Four magnets drive a servo motor's armature, and this part holds them in a ring, closes their magnetic circuit and joins the motor's two end pieces. The magnets are 29 mm wide and 42 mm long, have an outer radius of 35.95 mm and are bonded in place, where saddles on the rear end piece's spigot set their angle and depth; each pole sends 0.79 mWb, half of it each way round. The end pieces have 71.94 mm spigots and stand 55.5 mm apart, and four M4 screws on a 33.5 mm radius clamp them together through the inside. A 2 mm dowel stands 2.5 mm out of the rear end piece at a radius of 38.25 mm and sets the angle. Peak torque is 7.06 N m, room outside is 90 mm across, and the part is seen and handled. Make 1,000 a year.

The part has to carry flux, so it is mild steel. Each section of wall takes 0.395 mWb; over 4.5 x 55.5 mm that is 1.6 T, close to where this steel saturates. A thinner wall would waste magnet, so I settle on 81 mm outside and 72 mm inside.

I turn it from tube, with both end faces square to the bore because they set the two bearings in line. The bore has 0.5 mm chamfers at both ends to lead the spigots in. It stays plain: the rear end piece's saddles place the magnets, so here they need only a 0.05 mm glue line. At peak torque each is pushed by 7.06 / 0.036 / 4 = 49 N over about 1,200 mm², which is slight for any adhesive.

One hole, 2.1 mm across and 3.5 mm deep, takes the dowel in the middle of the wall at the rear. Black paint protects the outside; the end faces stay bare for the fit. The two outer edges are broken by 0.3 mm, because the part is handled and turning alone would leave them sharp enough to cut.

CAD program (build123d, mm):

```python
"""Magnet housing. Its front face is on z = 0, its rear face at z = -55.5."""

import math
from build123d import *

LEAD_IN = 0.5  # chamfer at both ends of the bore
EDGE = 0.3  # broken outer edges
BODY_D, HOUSING_L = 81, 55.5
HOUSING_BORE = 72
DOWEL_IN = 3.5
DOWEL_HOLE = 2.1
DOWEL_ANGLE = 200
HOUSING_DOWEL_R = 38.25
DOWN = (Align.CENTER, Align.CENTER, Align.MAX)


def polar(r, angle, z=0):
    return (r * math.cos(math.radians(angle)), r * math.sin(math.radians(angle)), z)


def outline(*corners):
    """A half section to revolve about z, from its (diameter, z) corners."""
    return Face(Wire.make_polygon([(d / 2, 0, z) for d, z in corners]))


def rims(part, *circles):
    """The circular edges about z at these (diameter, z)."""
    return [e for e in part.edges().filter_by(GeomType.CIRCLE) if any(abs(2 * e.radius - d) < 1e-3 and abs(e.arc_center.Z - z) < 1e-3 for d, z in circles)]


def drilled(d, depth, tapped=0, thread=0):
    """The room of a blind hole down from z = 0, with its drill's point; threads are plain."""
    point = d / 2 / math.tan(math.radians(70))
    mouth = [(tapped, 0), (tapped, -thread), (d, -thread)] if tapped else [(d, 0)]
    return Solid.revolve(outline((0, 0), *mouth, (d, -depth), (0, -depth - point)), 360, Axis.Z)


with BuildPart() as housing:
    Cylinder(BODY_D / 2, HOUSING_L, align=DOWN)
    Hole(HOUSING_BORE / 2)
    chamfer(rims(housing, (HOUSING_BORE, 0), (HOUSING_BORE, -HOUSING_L)), LEAD_IN)
    chamfer(rims(housing, (BODY_D, 0), (BODY_D, -HOUSING_L)), EDGE)
    with Locations(Location(polar(HOUSING_DOWEL_R, DOWEL_ANGLE, -HOUSING_L), (180, 0, 0))):
        add(drilled(DOWEL_HOLE, DOWEL_IN), mode=Mode.SUBTRACT)

result = housing.part
```
